We need the middle section of a servo motor's frame. It holds the wound stator, carries its heat outward and joins the two end castings. Distances run from the front joint face.

- Stator: steel stack 90.18 ± 0.05 mm across, from 33 to 201 mm. Nothing else will hold it. It reacts 30 Nm peak and reaches 140 °C.
- Front casting: register 90.96 mm across and 7 mm long, with an O-ring. Its M5 screws reach 14 mm in.
- Rear casting: joint face at 233 mm, register 88.96 mm across and 7 mm long, with an O-ring. Its M5 screws reach 15.5 mm in.
- Screws at each end: four on a 115 mm circle, at 45° to the sides.
- A 3 × 8 mm pin in the rear face, 35 mm right of and 35 mm below the axis seen from behind, stands out 2.5 mm.

Nothing may reach more than 60 mm sideways from the axis. The air is still, with coolant splash. Quantity: 4,000 a year.

The section is the same from end to end, so I extrude it in 6063-T6, saw it and bore it through in one chucking. That keeps both registers in line with the stator bore.

The bore is 90 JS7, and the housing is shrunk on with 0.18 mm mean interference. Aluminium outgrows the stack by 0.001 mm/K, so 0.06 mm remains at 140 °C. The loosest pair, 0.11 mm, grips only while the wall runs cooler; that needs a hot test. Cold, the wall carries about 0.18/90 × 69,000 = 138 MPa on average. The tightest pair, 0.25 mm, would take it to 190 MPa, but 6063-T6 may yield at 170 MPa. The wall, thinnest at 4.65 mm in the middle of each face, then stretches slightly for good and loses some grip, so the hot test must include such a pair too.

The front opens to 91 mm, so the stack enters freely. At 201 mm the bore steps down to 89 mm; this sloped shoulder stops the stack and continues as the rear register.

Outside, the section is 100 mm square. Each face has 37 fine grooves and two T-channels that can take M5 square nuts. Four 4.2 mm ports run the full length and are tapped M5 for 19 mm at each end.

CAD program (CadQuery, mm):

```python
"""Housing."""

import math
import cadquery as cq

SIDE, BEVEL = 100, 8
HALF = SIDE / 2
FRONT_L = 45
HOUSING_L = 233
LEAD_IN = 0.5
PITCH = {2.5: 0.45, 3: 0.5, 4: 0.7, 5: 0.8, 6: 1}
DOWEL_D = 3
DOWEL_L = 8
DOWEL_OUT = 2.5
HOUSING_DOWEL = (35, -35)
DOWEL_SEAT_DEEP = DOWEL_L - DOWEL_OUT + 1
BOLT_CIRCLE = 115
RIB_PITCH, RIB_COUNT, RIB_DEEP = 1, 37, 0.35
FLUTES, FLUTE_W, FLUTE_DEEP = (20.2, 24), 1.8, 1.2
T_SLOT_AT, T_SLOT_W, T_SLOT_LIP, T_SLOT_ROOM, T_SLOT_STEP, T_SLOT_DEEP = 33, 6.5, 2, 8.6, 6, 9  # channels near the corners
FRONT_REGISTER_D = 91
REAR_REGISTER_D = 89
FRONT_REGISTER_DEEP = 14
CORNER_TAP_DEEP = 19
STATOR_D = 90
STACK_AT = 78
STACK_L = 168


def tan(degrees):
    return math.tan(math.radians(degrees))


def polar(radius, degrees):
    return radius * math.cos(math.radians(degrees)), radius * math.sin(math.radians(degrees))


def circle_of(diameter, count, first):
    return [polar(diameter / 2, first + 360 * k / count) for k in range(count)]


CORNER_HOLES = circle_of(BOLT_CIRCLE, 4, 45)


def drilled(diameter, depth):
    """A blind hole that goes down from z = 0 and ends in the drill's point."""
    return (
        cq.Workplane("XZ")
        .polyline([(0, 1), (diameter / 2, 1), (diameter / 2, -depth), (0, -depth - diameter / 2 * tan(31))])
        .close()
        .revolve(360, (0, 0), (0, 1))
    )


STACK_END = STACK_AT + STACK_L - FRONT_L
HOUSING_BORE = [(FRONT_REGISTER_D / 2 + LEAD_IN, 0), (FRONT_REGISTER_D / 2, 1.5), (FRONT_REGISTER_D / 2, FRONT_REGISTER_DEEP), (STATOR_D / 2, FRONT_REGISTER_DEEP + 2),
                (STATOR_D / 2, STACK_END), (REAR_REGISTER_D / 2, STACK_END + LEAD_IN), (REAR_REGISTER_D / 2, HOUSING_L - 1.5), (REAR_REGISTER_D / 2 + LEAD_IN, HOUSING_L)]


def housing_outline():
    """The corners of the extrusion, once round."""
    def vee(middle, width, deep):
        return [(0, middle - width / 2), (deep, middle), (0, middle + width / 2)]

    def flute(middle):
        return [(0, middle - FLUTE_W / 2), (FLUTE_DEEP, middle - FLUTE_W / 4), (FLUTE_DEEP, middle + FLUTE_W / 4), (0, middle + FLUTE_W / 2)]

    def t_slot(middle):
        flank = [(0, T_SLOT_W / 2 + 0.3), (0.3, T_SLOT_W / 2), (T_SLOT_LIP, T_SLOT_W / 2), (T_SLOT_LIP, T_SLOT_ROOM / 2), (T_SLOT_STEP, T_SLOT_ROOM / 2),
                 (T_SLOT_STEP, T_SLOT_W / 2 - 0.5), (T_SLOT_DEEP - 1, T_SLOT_W / 2 - 0.5), (T_SLOT_DEEP, T_SLOT_W / 2 - 1.5)]
        return [(deep, middle - y) for deep, y in flank] + [(deep, middle + y) for deep, y in flank[::-1]]

    outer = [*flute(FLUTES[0]), *flute(FLUTES[1]), *t_slot(T_SLOT_AT), (0, HALF - BEVEL)]
    ribs = [p for k in range(RIB_COUNT) for p in vee((k - RIB_COUNT // 2) * RIB_PITCH, RIB_PITCH, RIB_DEEP)[:2]] + [(0, RIB_COUNT * RIB_PITCH / 2)]
    side = [(HALF - deep, y) for deep, y in [(deep, -y) for deep, y in outer[::-1]] + ribs + outer]
    return side + [(-y, x) for x, y in side] + [(-x, -y) for x, y in side] + [(y, -x) for x, y in side]


bore = (
    cq.Workplane("XZ")
    .polyline([(0, 0), *HOUSING_BORE, (0, HOUSING_L)])
    .close()
    .revolve(360, (0, 0), (0, 1))
)
housing = cq.Workplane("XY").polyline(housing_outline()).close().extrude(HOUSING_L).cut(bore)

# screw ports, tapped M5 at both ends
housing = housing.cut(
    cq.Workplane("XY").pushPoints(CORNER_HOLES).circle((5 - PITCH[5]) / 2).extrude(HOUSING_L)
)
for z in (0, HOUSING_L - CORNER_TAP_DEEP):
    housing = housing.cut(
        cq.Workplane("XY").workplane(offset=z).pushPoints(CORNER_HOLES).circle(5 / 2).extrude(CORNER_TAP_DEEP)
    )

housing = housing.cut(drilled(DOWEL_D, DOWEL_SEAT_DEEP).translate((*HOUSING_DOWEL, HOUSING_L)))

result = housing
```
